Ten times a year, a camera boom has to be fixed to the bell of its pitch motor, and this is the half of the clamp on the motor's side. From the bell's face, which has a 7.98 mm spigot 1 mm long and four M3 threads at 45° on a 17 mm circle, the boom's mid-plane lies 10 mm away. The boom is an aluminium tube, 19 × 10 mm with 1 mm walls, and has two 5 mm cross holes, 14 mm either side of the motor's axis. It must shift 1 mm each way along its length for balance before it is fixed. A second clamp half closes over it. The clamp swings inside a frame whose nearest wall is 28 mm from the axis, and a push on the boom puts up to 306 N along the motor's axis.

Milled 6061-T6 gives a stiff, flat seat for a thin-walled tube. All the fits are cut from the boom's side in one set-up, so groove, pilot and dowel holes agree.

The block is 33 × 36 mm, and its rounded corners stay within 23.2 mm of the axis, clear of the wall at 28 mm. A groove 19.4 mm wide has its floor 5 mm above the bell. The bell's four screws are sunk into that floor, and the boom covers them.

Two 3 mm dowels, pressed into 2.98 mm holes, stand up through the boom's 5 mm holes. They allow exactly the 1 mm shift each way and line up the other half.

Four M3 threads at 26.4 × 28 mm flank the boom. The cheeks end 1 mm short of its mid-plane, so the screws close on the tube and not on the clamp itself.

The part in CadQuery (millimetres):

```python
"""Clamp base. Its back lies on the pitch motor's bell; Z points to the boom, Y runs along it."""

import cadquery as cq

M3_CLEAR = 3.4
SINK_D = 6.8  # for ISO 10642 M3
TUBE_PLAY = 0.4
GIMBAL_H = 18
BELL_HOLES = 17
BELL_PILOT = 8
YOKE_NEAR = -28
CLAMP_W, CLAMP_H, CLAMP_CORNER, CLAMP_GAP = 33, 36, 3, 2
CLAMP_BACK = -YOKE_NEAR - GIMBAL_H
PINCH = (26.4, 28)  # four M3, drawn crosswise to 0.4 N m and no more: the boom's 1 mm walls take their whole pull
DOWEL_D = 3
DOWEL_FIT = 0.02
DOWELS = (-14, 14)
BOOM_W = 19
BOOM_T = 10

top = CLAMP_BACK - CLAMP_GAP / 2
floor = CLAMP_BACK - BOOM_T / 2

base = (
    cq.Workplane("XY")
    .rect(CLAMP_W, CLAMP_H)
    .extrude(top)
    .edges("|Z")
    .fillet(CLAMP_CORNER)
    .faces(">Z")
    .workplane()
    .hole(BELL_PILOT)
    .pushPoints([(0, y) for y in DOWELS])
    .hole(DOWEL_D - DOWEL_FIT)
    .rarray(*PINCH, 2, 2)
    .hole(3)
)
channel = (
    cq.Workplane("XY", origin=(0, 0, floor))
    .rect(BOOM_W + TUBE_PLAY, CLAMP_H)
    .extrude(top)
)
base = (
    base.cut(channel)
    .copyWorkplane(cq.Workplane("XY", origin=(0, 0, floor)))
    .polarArray(BELL_HOLES / 2, 45, 360, 4)
    .cskHole(M3_CLEAR, SINK_D, 90)
)

result = base
```
